In a 325 V servo motor, each of twelve stator teeth needs an insulating body on which its coil is wound before it is pushed on from outside; that makes 72,000 a year. The tooth is 10 mm wide and 84 mm long and is free from 31 to 46.8 mm from the motor's axis, and the yoke ring beyond it slides on from the front and must stop level with the tooth's rear end. The coil has 38 turns of wire, 1.094 mm over the enamel, and gets a 0.2 mm film folded round it; its ends go to two pins, 1.2 mm thick and 9 mm long, 48.2 mm from the axis and 7 mm apart, that enter a 1.6 mm circuit board lying 9 mm behind the tooth, with a 4.2 mm wide notch at its inner edge. Temperatures reach 155 °C, and resin is cast round everything.

Thin walls, 155 °C and 72,000 pieces a year point to injection moulding in PPS with 40 % glass. The walls beside the tooth are 0.8 to 0.95 mm, since every tenth here is taken from the copper.

The flanges are 1 mm thick and 13.2 mm apart, so twelve turns of 1.094 mm, 13.1 mm in all, fill a layer. Their edges follow the slot's middle at 15 degrees, which lets more layers lie toward the yoke. The window for the tooth widens toward the end that goes on first.

A block behind the tooth does two jobs: its front face stops the yoke, and it holds the two pins 4 mm deep. The film's legs behind the outer flange reach in to 5.3 mm from the tooth's middle and run 3.5 mm past the tooth's end, so a block 11 mm wide would meet them by 0.2 mm on each side. It is 10 mm wide, which leaves the film 0.3 mm of room and 0.9 mm of wall outside each pin. 10.2 mm would clear the film too, but that is the window's width, and block and flange would touch beside the window along a bare edge. One slot lets the wire's start pass under all layers, the other takes the finish over them. A tapered peg on the inner flange stands 1.4 mm higher than the pins, so it finds the board's notch before they reach their holes.

The part in CadQuery (millimetres):

```python
"""Coil former."""

from math import cos, radians, tan
import cadquery as cq

STACK = 84
TEETH = 12
TIP_FLAT, YOKE_FLAT, TOOTH_W = 31, 46.8, 10
HALF_PITCH = 180 / TEETH
FORMER_WALL, FORMER_END, FORMER_FLANGE, FORMER_L, FORMER_PLAY = 0.8, 1.2, 1, STACK + 18, 0.2
FORMER_DRAFT, FORMER_R, YOKE_PLAY = 0.5, 0.3, 0.2
LINER_T = 0.2
SLOT_GAP = 0.1
BLOCK_W, BLOCK_TO, BLOCK_H, WIRE_SLOT_W = 10, 50.2, 6.1, 1.4  # the former's terminal block, between the liners' legs
TERMINAL_D = 1.2
TERMINAL_AT = 48.2
TERMINAL_GAP = 7
TERMINAL_SUNK = 4
PEG_W = 4
PEG_H = 3.5
BOARD_T = 1.6

FORMER_FROM, FORMER_TO = TIP_FLAT + LINER_T, YOKE_FLAT - YOKE_PLAY - LINER_T
COIL_FROM, COIL_TO = FORMER_FROM + FORMER_FLANGE, FORMER_TO - FORMER_FLANGE
WINDOW_SIZE = (TOOTH_W + FORMER_PLAY, STACK + FORMER_PLAY + 2 * FORMER_R)
TUBE_SIZE = (WINDOW_SIZE[0] + 2 * FORMER_WALL + 0.3, WINDOW_SIZE[1] + 2 * FORMER_END)
TUBE_R = 1.5
TUBE_CROWN = TUBE_SIZE[1] / 2 + TUBE_SIZE[0] / 2 * tan(radians(2 * FORMER_DRAFT))
BLOCK_TOP = STACK / 2 + BLOCK_H
TERMINALS = [(TERMINAL_AT, way * TERMINAL_GAP / 2) for way in (1, -1)]  # start, finish
WIRE_SLOTS = [(0, TUBE_CROWN + FORMER_R), (TERMINALS[1][1], BLOCK_TOP)]


def flange_edge(x):
    """How far a flange reaches toward the slot's middle, at the distance x from the axis."""
    return x * tan(radians(HALF_PITCH)) - (SLOT_GAP + LINER_T) / cos(radians(HALF_PITCH))


def wound_section():
    """The outline over both flanges of a former, round which the liners are folded."""
    points = [(x, way * flange_edge(x)) for x, way in ((FORMER_FROM, -1), (FORMER_TO, -1), (FORMER_TO, 1), (FORMER_FROM, 1))]
    return (
        cq.Workplane("XY", origin=(0, 0, -FORMER_L))
        .polyline(points).close()
        .extrude(2 * FORMER_L)
        .edges("|Z").fillet(FORMER_R)
    )


def across_tooth(x, z=0):
    return cq.Workplane("YZ", origin=(x, 0, z))


def drafted_half(x, z, length, height, reach):
    """Half a block with its low corner at (x, z), drafted from y = 0 toward -y."""
    return (
        cq.Workplane("XZ", origin=(x + length / 2, 0, z + height / 2))
        .rect(length, height)
        .extrude(reach, taper=FORMER_DRAFT)
    )


def wire_slot(y, floor):
    """A slot for the wire, open at the top and widening upward."""
    length = TERMINAL_AT + WIRE_SLOT_W / 2 - COIL_TO
    depth = FORMER_L / 2 - floor
    wider = 2 * depth * tan(radians(2 * FORMER_DRAFT))
    return (
        cq.Workplane("XY", origin=(COIL_TO - 0.1 + length / 2, y, floor))
        .rect(length, WIRE_SLOT_W)
        .workplane(offset=depth)
        .rect(length + wider, WIRE_SLOT_W + wider)
        .loft(ruled=True)
    )


def former_body():
    """Tube, flanges, terminal block and the board's peg, drafted from y = 0. X is radial, and the origin lies on the motor's axis in the middle of the stack."""
    w, h = TUBE_SIZE[0] / 2, TUBE_SIZE[1] / 2
    inner, outer = [
        drafted_half(x, -FORMER_L / 2, FORMER_FLANGE, FORMER_L, flange_edge(FORMER_TO)).intersect(wound_section())
        for x in (FORMER_FROM, COIL_TO)
    ]
    tube = (
        across_tooth(FORMER_FROM + FORMER_FLANGE / 2)
        .polyline([(0, TUBE_CROWN), (-w, h), (-w, -h), (0, -TUBE_CROWN)]).close()
        .extrude(FORMER_TO - FORMER_FROM - FORMER_FLANGE)
        .edges("|X and <Y").fillet(TUBE_R)
    )
    side = tube.union(inner).union(outer)
    side = (
        side.edges()
        .filter(lambda e: abs(e.Center().y) < w + 0.01 and abs(e.Center().z) < TUBE_CROWN + 0.01
                and min(abs(e.Center().x - x) for x in (COIL_FROM, COIL_TO)) < 0.2)
        .fillet(FORMER_R)
    )
    # the block is the yoke's stop, too
    side = side.union(drafted_half(FORMER_TO - FORMER_FLANGE / 2, STACK / 2,
                                   BLOCK_TO - FORMER_TO + FORMER_FLANGE / 2, BLOCK_H, BLOCK_W / 2))
    body = side.union(side.mirror("XZ"))
    for y, floor in WIRE_SLOTS:
        body = body.cut(wire_slot(y, floor))
    half = [(PEG_W / 2, -0.5), (PEG_W / 2, BOARD_T), (PEG_W / 4, PEG_H)]
    peg = (
        across_tooth(FORMER_FROM + 0.05, FORMER_L / 2)
        .polyline(half + [(-y, z) for y, z in reversed(half)]).close()
        .extrude(FORMER_FLANGE - 0.1)
    )
    return body.union(peg)


def former_window(past=0.0):
    """The room for the tooth, wider at the end that goes on first."""
    width, height = WINDOW_SIZE
    outline = cq.Sketch().rect(height, width).vertices().fillet(FORMER_R)
    return (
        cq.Workplane("ZY", origin=(FORMER_TO, 0, 0))
        .placeSketch(outline)
        .extrude(FORMER_TO - FORMER_FROM + past, taper=-FORMER_DRAFT)
    )


terminal_holes = (
    cq.Workplane("XY", origin=(0, 0, BLOCK_TOP))
    .pushPoints(TERMINALS)
    .circle(TERMINAL_D / 2)
    .extrude(-TERMINAL_SUNK)
)

result = former_body().cut(former_window(past=1)).cut(terminal_holes)
```
